- Holds a 0.3 kg radar on a tray, lets it pitch 10 degrees each way by hand, and clamps it there.
- Datum: pitch axis and mid-plane.
- The radar's cradle has flat ears, 103 mm over their outsides, each with M4 threads on the axis and 29 mm above it. A pointer on each ear starts 37.5 mm above the axis.
- The radar's front face is 19 mm ahead of the axis. Nothing may pass its plane at any pitch.
- The tray's floor is 47.5 mm below the axis and begins 1 mm behind it, with 4.5 mm holes 14 mm behind and 30 mm either side. Its walls, 109 mm apart inside, begin 10 mm behind.
- Foliage can turn the radar with 1.3 N m; a jolt gives 9 N sideways.
- The pitch must be readable. Outdoors, ten a year.

Two cheeks and a floor, bent from one laser-cut blank, grip the cradle like a clamp. In 2 mm mild steel the cheeks are springy enough to close on the ears, yet a 9 N sideways jolt gives only about 20 MPa at their feet. Paint protects it.

Each cheek has a 4.4 mm pivot hole and a curved slot at 29 mm radius. The M4 screw meets the slot's ends at 10 degrees, so the slot is also the stop. With 400 N in each lock screw and a friction of 0.1, the clamp holds 2.3 N m.

The cheeks reach 10 mm ahead of the axis. At full tilt their foot comes to 18.1 mm, just behind the radar's face. That puts half the floor in front of the tray, so a toe, 80 mm wide, runs back between the walls to the tray's holes. Five notches in the top edges, 5 degrees apart, face the pointers; the deepest marks level.

The part in build123d (millimetres):

```python
"""Yoke, in the cart's coordinates: x runs to the rear, z is up. The pitch axis is at x = -593, z = 356; the mid-plane is y = 0."""

from math import degrees, radians, tan
from build123d import *

SIDES = (-1, 1)
M4_CLEAR = 4.5
SHEET = 1.5
TRAY_W = 112
TRAY_Z = 307
TRAY_FLOOR = TRAY_Z + SHEET
PITCH_X, PITCH_Z, PITCH_RANGE, LOCK_R, LOCK_SLOT = -593, 356, 10, 29, 4.4
YOKE_T, YOKE_IN, YOKE_FRONT, YOKE_BACK, YOKE_TOP = 2, 51.5, -603, -581, 393
TICK_STEP = 5
TICK_W = 1.4
TICK_DEPTH = 1
YOKE_TOE, YOKE_SCREW_X, YOKE_SCREW_Y = -571, -579, 30


def folded(plane, points, t, r):
    """Section of a sheet that is folded at right angles along this centre line."""
    line = [Vector(*p) for p in points]
    ways = [(b - a).normalized() for a, b in zip(line, line[1:])]
    normals = [Vector(-w.Y, w.X) * (t / 2) for w in ways]
    shifts = [normals[0], *(a + b for a, b in zip(normals, normals[1:])), normals[-1]]
    with BuildSketch(plane) as section:
        with BuildLine():
            Polyline(*(p + s for p, s in zip(line, shifts)), *[p - s for p, s in zip(line, shifts)][::-1], close=True)
        make_face()
        for corner, shift, a, b in zip(line[1:], shifts[1:], ways, ways[1:]):
            inward = 1 if a.cross(b).Z > 0 else -1
            for point, radius in ((corner + shift * inward, r), (corner - shift * inward, r + t)):
                fillet(section.vertices().sort_by_distance(point)[0], radius)
    return section.sketch


floor, side = TRAY_FLOOR + YOKE_T / 2, YOKE_IN + YOKE_T / 2
swing = PITCH_RANGE - degrees((LOCK_SLOT - 4) / 2 / LOCK_R)  # the M4 screw meets the slot's end
with BuildPart() as p:
    extrude(folded(Plane.YZ.offset(YOKE_FRONT), [(-side, YOKE_TOP), (-side, floor), (side, floor), (side, YOKE_TOP)], YOKE_T, YOKE_T), amount=YOKE_BACK - YOKE_FRONT, dir=(1, 0, 0))
    with BuildSketch(Plane.XZ) as cheek:
        Polygon((YOKE_FRONT, TRAY_FLOOR), (YOKE_BACK, TRAY_FLOOR), (YOKE_BACK, PITCH_Z - 12), (2 * PITCH_X - YOKE_FRONT, YOKE_TOP), (YOKE_FRONT, YOKE_TOP), align=None)
        fillet(cheek.vertices().group_by(Axis.Y)[-1], 2.5)
        for angle in range(-PITCH_RANGE, PITCH_RANGE + 1, TICK_STEP):  # at the deep tick the beam is level with the tray
            x = PITCH_X + (YOKE_TOP - PITCH_Z) * tan(radians(angle))
            Polygon((x, YOKE_TOP - TICK_DEPTH * (1 if angle else 1.6)), (x + TICK_W / 2, YOKE_TOP), (x - TICK_W / 2, YOKE_TOP), align=None, mode=Mode.SUBTRACT)
        with Locations((PITCH_X, PITCH_Z)):
            Circle(LOCK_SLOT / 2, mode=Mode.SUBTRACT)
        with BuildLine(mode=Mode.PRIVATE):
            arc = CenterArc((PITCH_X, PITCH_Z), LOCK_R, 90 - swing, 2 * swing)
        SlotArc(arc, LOCK_SLOT, mode=Mode.SUBTRACT)
    extrude(amount=TRAY_W / 2, both=True, mode=Mode.INTERSECT)
    with BuildSketch(Plane.XY.offset(TRAY_FLOOR)) as toe:
        with Locations((YOKE_TOE, 0)):
            Rectangle(YOKE_TOE - PITCH_X, 2 * (YOKE_SCREW_Y + 10), align=(Align.MAX, Align.CENTER))
        fillet(toe.vertices().group_by(Axis.X)[-1], 4)
    extrude(amount=YOKE_T)
    with Locations(*[(YOKE_SCREW_X, s * YOKE_SCREW_Y, floor) for s in SIDES]):
        Cylinder(M4_CLEAR / 2, YOKE_T, mode=Mode.SUBTRACT)

result = p.part
```
